Hanging from the side joint of a wearable recording arm, this flat link carries the upper arm and also limits how far the joint turns. Take the joint's axis as datum and the link's centreline as 0°.

A hub with a 10.96 mm pilot fixes to it by four M3 screws on an 18 mm circle, entering from the hub's side with 4 mm of thread length available. An 8 mm post on the neighbouring link circles the axis at 27.7 mm radius. It must be stopped at 76° on one side and 66° on the other and run free for the 218° between, round the back. A 36 mm wide bracket bolts on at 60 and 80 mm with M3 screws in two rows 24 mm apart, and must be movable in 10 mm steps. A 70 N push at the arm gives 10 N m against the post and about 9 N m of twist. Five a year.

The stop is the unusual demand. With 218° of free travel the post can't run in a closed slot inside a small head, so I let it run round the outside. The head has a 30 mm radius where it joins the link and is cut back to 23.5 mm behind, which clears the post by about 0.25 mm. The two ears left standing catch it, each with a hollow of 4.25 mm radius that spreads the 10 / 0.0277 = 360 N. The post's M4 screw can shift 0.25 mm in its 4.5 mm hole, which would use up the clearance behind, so the post is set over a 0.25 mm feeler on the cut-back edge before its screw is tightened.

It is laser-cut from 4 mm 6061-T6. Edgewise, 10 N m gives only about 16 MPa at a row of holes. Twist is the harder case. I estimate it below 200 MPa, to be tested, against a yield near 275.

The pilot hole is cut small and reamed to 11 mm, because it centres the joint, and the four M3 holes are tapped. Two rows of 3.4 mm holes at 10 mm pitch, from 30 to 100 mm, give the bracket its steps. Two windows lighten the middle.

The model, in FreeCAD:

```python
"""Drop link."""

import math
import FreeCAD as App
import Part
from FreeCAD import Vector

LIMITS = ((-27, 67), (-26, 71), (-50, 168), (0, 127), (-55, 34))
STRAIGHT = (-90, -90, 90, 180, 180)  # from a housing's link to the hub's link, with the joint at zero
SENSE = (-1, 1, 1, 1, 1)  # the first joint's housing rides on its moving link
FLEXION = 2  # this joint turns too far for a pair of pins, and stops on a post further out
LINK_W, LINK_T = 36, 4
LINK_CORNER = 3
HEAD_BLEND = 10
EAR_R, EAR_TIP_R = 30, 0.8  # the drop link's two ears, which meet the stop post
PITCH, ROW = 10, 12  # two rows of holes
FIRST_HOLE = 30
M3_CLEAR = 3.4
WINDOW_W, WINDOW_L, WINDOW_WEB, WINDOW_R = 12, 34, 10, 2
WINDOW_FROM, WINDOW_END = 27, 7
DROP_LINK_L = 108
SLOT_PLAY = 0.5
STOP_POST_AT, STOP_POST_D = (25, -ROW), 8  # on the neighbouring link, from the joint's axis; 70 N at the arm puts 360 N on it
HUB_PCD = 18
HUB_PILOT_D = 11


def polar(radius, angle):
    a = math.radians(angle)
    return Vector(radius * math.cos(a), radius * math.sin(a), 0)


def ring(diameter, count=4, first=45):
    """Points on a bolt circle."""
    return [polar(diameter / 2, first + 360 * n / count) for n in range(count)]


def upright_edges(shape):
    return [e for e in shape.Edges if e.BoundBox.ZLength > LINK_T / 2]


def rounded_plate(x, length, width, radius):
    """A plate from x along +x, centred on the x axis."""
    plate = Part.makeBox(length, width, LINK_T, Vector(x, -width / 2, 0))
    return plate.makeFillet(radius, upright_edges(plate))


def hole(diameter, point):
    return Part.makeCylinder(diameter / 2, LINK_T, point)


def stop_slot(joint):
    """The arc slot whose ends stop the joint"""
    first, last = sorted(-STRAIGHT[joint] - SENSE[joint] * limit for limit in LIMITS[joint])
    radius = math.hypot(*STOP_POST_AT)
    turn = math.degrees(math.atan2(STOP_POST_AT[1], STOP_POST_AT[0]))
    play = math.degrees(SLOT_PLAY / 2 / radius)
    start, end = turn + first + play, turn + last - play
    middle = (start + end) / 2
    half = (STOP_POST_D + SLOT_PLAY) / 2
    inner, outer = radius - half, radius + half
    arcs = [
        Part.Arc(polar(outer, start), polar(outer, middle), polar(outer, end)),
        Part.Arc(polar(outer, end), polar(radius, end) + polar(half, end + 90), polar(inner, end)),
        Part.Arc(polar(inner, end), polar(inner, middle), polar(inner, start)),
        Part.Arc(polar(inner, start), polar(radius, start) + polar(half, start - 90), polar(outer, start)),
    ]
    profile = Part.Face(Part.Wire([arc.toShape() for arc in arcs]))
    return profile.extrude(Vector(0, 0, LINK_T))


def ladder(length, seat, head, first=FIRST_HOLE):
    """A link from its joint's axis along +x: two rows of holes, windows between them."""
    room = length - WINDOW_END - WINDOW_FROM + WINDOW_WEB
    count = math.ceil(room / (WINDOW_L + WINDOW_WEB))
    window = room // count - WINDOW_WEB

    body = rounded_plate(-LINK_CORNER, length + LINK_CORNER, LINK_W, LINK_CORNER)
    body = body.fuse(Part.makeCylinder(head / 2, LINK_T)).removeSplitter()
    necks = [e for e in upright_edges(body)
             if 1 < e.CenterOfMass.x < head / 2 and abs(e.CenterOfMass.y) > ROW]
    body = body.makeFillet(HEAD_BLEND, necks)

    cuts = [hole(M3_CLEAR, Vector(x, y, 0)) for x in range(first, length - 4, PITCH) for y in (-ROW, ROW)]
    cuts += [rounded_plate(WINDOW_FROM + n * (window + WINDOW_WEB), window, WINDOW_W, WINDOW_R)
             for n in range(count)]
    cuts.append(seat)
    return body.cut(cuts).removeSplitter()


def drop_link():
    link = ladder(DROP_LINK_L, stop_slot(FLEXION), head=2 * EAR_R)
    on_head = [e for e in upright_edges(link)
               if abs(math.hypot(e.CenterOfMass.x, e.CenterOfMass.y) - EAR_R) < 0.01]
    tips = sorted(on_head, key=lambda e: e.CenterOfMass.x)[:2]
    return link.makeFillet(EAR_TIP_R, tips)


hub = [hole(HUB_PILOT_D, Vector(0, 0, 0))]
hub += [hole(3, point) for point in ring(HUB_PCD)]  # M3

result = drop_link().cut(hub)
Part.show(result)
```
